Drums of solvent stand on roller beds inside a leak sump. The beds are bolted down, yet the sump's floor may not be pierced. This part is the fixing point under the front of each bed rail.

- Datum: the bolt's axis and the underside of the rail's foot.
- The sump's floor, 2 mm sheet in 304 stainless, lies 10.2 mm below the foot at the bolt and falls 1 in 75 to the rear.
- Under the floor, a packer across the frame's bearers carries it. The packer's rear edge is 15 mm ahead of the bolt; from there the floor spans 345 mm to the next packer.
- The foot is 3 mm thick, with a flat 34 mm wide across the rail. An M6 x 12 bolt comes down through it.
- A leak under the bed must be able to run beneath the rail to a well at the side.
- Load: up to 150 kg on the rail's front roller, 65 mm ahead of this bolt; the rear bolt is 765 mm behind it.
- It may lie in NMP.
- Four per cabinet, 160 a year.

The pad must give the bolt a thread above the sump's floor and hold the rail off it. A block 10 mm thick does both. The bolt goes 12 − 3 = 9 mm into it and stops 10.2 − 9 = 1.2 mm short of the floor, so the sump stays whole.

The load is 150 kg x 830 / 765 = 163 kg, or 1,600 N. On the 34 x 30 mm under the foot that is 1.6 MPa, so strength doesn't set the size. The pad's front edge, 30 / 2 = 15 mm ahead of the bolt, stands in line with the packer's rear edge, and the stiff rail brings the load down there, not on the open floor behind. So the pad mustn't be welded further back.

I saw it from 304 flat bar, 60 x 30 mm, and tap M6 through the middle. It is welded to the sump, which is the same steel and bears NMP. The floor falls 0.4 mm over the pad's 30 mm, so a square block touches at its front edge and the weld fills the rest. No taper has to be cut.

It lies with its short side along the rail and blocks only 30 mm of it. Beside it a leak runs freely under the foot.

The model, in FreeCAD:

```python
"""Bed pad."""

import FreeCAD as App
import Part
from FreeCAD import Vector

PACKER = 30
BED_PAD_T = (10, 20)


def bed_pad(t):
    # lifts the rail, so that spills run under it to the well
    pad = Part.makeBox(2 * PACKER, PACKER, t, Vector(-PACKER, -PACKER / 2, -t))
    bore = Part.makeCylinder(6 / 2, t, Vector(0, 0, -t))
    return pad.cut(bore)


result = bed_pad(BED_PAD_T[0])
Part.show(result)
```
